The folding joints of a spraying drone each turn on a screw whose round head, 10 mm in diameter and 2.5 mm high, stands on a flat nylon face. Design a cover that protects the head from dirt and knocks and shows the operator at a glance where the arm pivots. A 3 mm hexagon key must still reach the screw, and the flat face extends 8.5 mm round its axis. It carries no load, turns with the screw, and is hosed down daily; 12,000 are needed a year.

With no load to carry, the cap only has to fit the head, admit the key and stay on. It is turned from aluminium bar in one chucking, with the recess outward, so it needs no mould, and yellow anodising makes it the mark that the operator looks for.

The recess is 10.1 mm wide and 2.5 mm deep: the rim meets the flat face just as the roof meets the head, and 0.05 mm all round is left for adhesive. A small chamfer at the mouth starts it on the head. The 4 mm eye passes a 3 mm key, which measures 3.5 mm over its corners. At 15 mm outside, the cap stays 1 mm inside the flat face and has a wall of about 2.4 mm. The roof is 1 mm thick, which keeps the whole cap to 3.5 mm, and its outer edge is chamfered by 0.5 mm.

The model, in FreeCAD:

```python
"""Pivot cap."""

import FreeCAD as App
import Part
from FreeCAD import Vector

CAP_D, CAP_H, CAP_EYE, PIVOT_HEAD_D, PIVOT_HEAD_H = 15, 3.5, 4, 10, 2.5
CAP_SEAT = PIVOT_HEAD_D + 0.1


def turned(points):
    """A body of revolution about the Z axis, from (radius, height) corners."""
    corners = [Vector(r, 0, z) for r, z in points]
    profile = Part.Face(Part.makePolygon(corners + corners[:1]))
    return profile.revolve(Vector(0, 0, 0), Vector(0, 0, 1), 360)


def make_pivot_cap():
    seat = CAP_SEAT / 2
    return turned([(CAP_EYE / 2, CAP_H), (CAP_D / 2 - 0.5, CAP_H), (CAP_D / 2, CAP_H - 0.5), (CAP_D / 2, 0), (seat + 0.3, 0), (seat, 0.3), (seat, PIVOT_HEAD_H), (CAP_EYE / 2, PIVOT_HEAD_H)])


result = make_pivot_cap()
Part.show(result)
```
